- Holds the boots of a robot joint's plugs to its case, so a tug on a lead doesn't reach the contacts.
- Datum: the flat case wall beside the plugs, with z measured up from the case's back and y along the wall from the joint's axis, negative the way the leads leave. The wall is flat from y = -18.5 to -3.5.
- The wall takes M2.5 screws only low down, at z = 2.6, y = -15.5 and -8.5.
- The boots stand side by side from 3.1 mm off the wall, between z = 6.2 and 25.4.
- A standard cable tie, 2.5 × 0.9 mm, goes round all of them at y = -14.5.
- A bracket may lie flush with the case's back, so stay above z = 0.
- Indoors; 400 a year.

There is 3.1 mm between wall and boots, so the anchor is a 3 mm plate that also backs the boots up. It covers 13.5 × 25 mm, from z = 0.4 to the boots' top at 25.4.

The tie has to pass behind it. A groove 3.1 mm wide and 1.2 mm deep runs up the wall side and out at the top. At its lower end a slot goes right through the plate, just under the boots. The tie then loops round plate and boots together, and the plate's foot stays whole for the two screws below. Lay the tie in slot and groove before screwing the plate on: once the wall closes them, it won't push round the square corner between the two.

I print it in PA12 powder: it is tough enough for a tie pulled tight, and the hidden groove and slot need no tool. The 2.7 mm screw holes leave a little play for the M2.5.

The part in OpenSCAD (millimetres):

```openscad
// Lead anchor.

$fn = 96;
eps = 0.01;

LOBE_X = 47.5;
BOOT_Z = [6.2, 25.4];
ANCHOR_T = 3;
ANCHOR_Y = [-18.5, -5];
ANCHOR_FOOT = 0.4;
ANCHOR_SCREWS = [[-15.5, 2.6], [-8.5, 2.6]];
TIE_Y = -14.5;
TIE_W = 2.5;
TIE_T = 0.9;
TIE_PLAY = 0.3;

module block(x0, x1, y0, y1, radius = 0) {
    offset(r = radius)
        translate([x0 + radius, y0 + radius])
            square([x1 - x0 - 2 * radius, y1 - y0 - 2 * radius]);
}

// Screwed to the case's flat wall, which lies at x = LOBE_X; x and y start at the joint's axis, z at the case's back.
module lead_anchor() {
    way0 = TIE_Y - TIE_W / 2 - TIE_PLAY;
    way1 = TIE_Y + TIE_W / 2 + TIE_PLAY;
    way_foot = BOOT_Z[0] - TIE_T - TIE_PLAY;

    translate([LOBE_X, 0, 0])
        rotate([90, 0, 90])
            difference() {
                linear_extrude(ANCHOR_T)
                    difference() {
                        block(ANCHOR_Y[0], ANCHOR_Y[1], ANCHOR_FOOT, BOOT_Z[1], 1);
                        for (p = ANCHOR_SCREWS)
                            translate(p)
                                circle(d = 2.7);
                    }

                // the tie's groove in the wall side, open at the top
                translate([0, 0, -eps])
                    linear_extrude(TIE_T + TIE_PLAY + eps)
                        block(way0, way1, way_foot, BOOT_Z[1] + eps);

                // the tie's way through the plate
                translate([0, 0, -eps])
                    linear_extrude(ANCHOR_T + 2 * eps)
                        block(way0, way1, way_foot, BOOT_Z[0]);
            }
}

lead_anchor();
```
